Service staff reach a robot's computer through an opening in the front of its column, and this part closes it. Guests must find nothing to pull or turn. The opening is 170 x 150 mm with 16 mm corners, in a 3 mm shell that curves both ways, and the closed surface has to run on flush with a 1 mm seam. Behind the shell, a frame gives a ledge all round and holds four magnets, 8 mm across and 3 mm thick. Their faces lie in one upright plane, 48.5 mm behind the shell's surface at the middle of the opening, at the corners of a rectangle 132 mm wide and 112 mm high. The only load is its own weight and the jolts of door thresholds. 120 a year.

Nothing may show outside, so the hatch has no handle, screw or latch. Four magnets hold it, and staff lift it off with a suction cup.

It is 168 x 148 mm with 15 mm corners, which leaves the 1 mm seam, and it follows the column's curve with a 3 mm wall that the frame's ledge backs all round. The frame's magnets lie in a flat plane well behind this curved skin. Four 13 mm bosses, the lower pair longer than the upper, bridge the distance and end in that plane. Each has a pocket 8.1 mm wide and 3 mm deep, so a glued-in magnet lies flush and meets its partner face to face.

Deep bosses behind a thin curved skin would leave sink marks in a moulding, and 120 a year don't pay for a mould. Sintered PA12 takes them as they are; it is sanded and painted to match the column.

CAD program (CadQuery, mm):

```python
"""Hatch. Flush, so that guests can't open it; a suction cup lifts it off its magnets.

It is drawn where it stands in the robot: z = 0 is the floor, and -y is forward.
The shell's surface at the middle of the opening is at x = 0, y = -84.5, z = 680.
"""

import math
import cadquery as cq

WALL = 3  # formed and printed covers
BOND = 0.1  # glue line
LAND_Z = 244
COLUMN = [(LAND_Z, 137, 191, 118), (600, 123, 149, 121), (942, 102, 88, 134)]
FULLNESS, DOME_Z, DOME_FULLNESS = 3, 780, 2.6
PARTING = 52  # the seam between front and rear
COLUMN_DRAFT = 3  # the flanks lean from the parting
HATCH_W, HATCH_H, HATCH_Z, HATCH_R = 168, 148, 680, 15
HATCH_MAGNETS, MAGNET_Y, MAGNET_D, MAGNET_T = [(x, HATCH_Z + z) for x in (-66, 66) for z in (-56, 56)], -36, 8, 3
FAR = 1200  # longer than anything that is cut


def tan(degrees):
    return math.tan(math.radians(degrees))


def blend(rows, z):
    """The value at z of the parabola or line through rows of (z, value)."""
    return sum(value * math.prod((z - other) / (own - other) for other, _ in rows if other != own) for own, value in rows)


def inward(points):
    count = len(points)
    ways = [points[(k + 1) % count] - points[k - 1] for k in range(count)]
    return [cq.Vector(-w.y, w.x).normalized() for w in ways]


def column_radius(z, angle):
    """From the column's centre line to its skin: a full oval that tapers and closes in a dome."""
    dome = (1 - (max(z - DOME_Z, 0) / (COLUMN[-1][0] - DOME_Z)) ** DOME_FULLNESS) ** (1 / DOME_FULLNESS)
    across, front, rear = (blend([(row[0], row[k]) for row in COLUMN], z) for k in (1, 2, 3))
    power = 2 + (FULLNESS - 2) * dome
    x, y = abs(math.cos(angle)), abs(math.sin(angle))
    return dome * (((x + y * tan(COLUMN_DRAFT)) / across) ** power + (y / (rear if math.sin(angle) > 0 else front)) ** power) ** (-1 / power)


def column_points(z):
    angles = [math.radians(90 + 7.5 * k) for k in range(48)]
    return [cq.Vector(math.cos(a), math.sin(a)) * column_radius(z, a) + cq.Vector(0, PARTING) for a in angles]


def closed_ring(points, z):
    points = [p + cq.Vector(0, 0, z) for p in points]
    return cq.Wire.assembleEdges([cq.Edge.makeSpline(points, periodic=True, parameters=list(range(len(points) + 1)))])


def column_ring(z, wall):
    here, below = column_points(z), column_points(z - 0.01)
    normals = inward(here)
    leans = [math.atan(n.dot(p - q) / 0.01) for p, q, n in zip(here, below, normals)]
    mean = math.sin(sum(leans) / len(leans))
    return closed_ring([p + n * (wall * (1 - mean * math.sin(a)) / math.cos(a)) for p, n, a in zip(here, normals, leans)], z - wall * mean)


def column_body(wall=0):
    top = COLUMN[-1][0]
    dome = [DOME_Z + (top - DOME_Z) * (1 - f**DOME_FULLNESS) ** (1 / DOME_FULLNESS) for f in (0.99, 0.96, 0.91, 0.83, 0.72, 0.58, 0.43, 0.28, 0.15, 0.05)]
    rings = [column_ring(z, wall) for z in (*range(DOME_Z - 560, DOME_Z + 1, 35), *dome)]
    return cq.Workplane(obj=cq.Solid.makeLoft(rings))


def magnet_cylinders(radius, length):
    """Cylinders that run forward from the magnets' rear faces."""
    return cq.Workplane("XZ", origin=(0, MAGNET_Y, 0)).pushPoints(HATCH_MAGNETS).circle(radius).extrude(length)


opening = (
    cq.Workplane("XZ", origin=(0, 0, HATCH_Z))
    .rect(HATCH_W, HATCH_H)
    .extrude(FAR)
    .edges("|Y")
    .fillet(HATCH_R)
)
bosses = magnet_cylinders(MAGNET_D / 2 + 2.5, 200 + MAGNET_Y).intersect(column_body(1))

result = (
    column_body()
    .intersect(opening)
    .cut(column_body(WALL))
    .union(bosses)
    .cut(magnet_cylinders(MAGNET_D / 2 + BOND / 2, MAGNET_T))
)
```
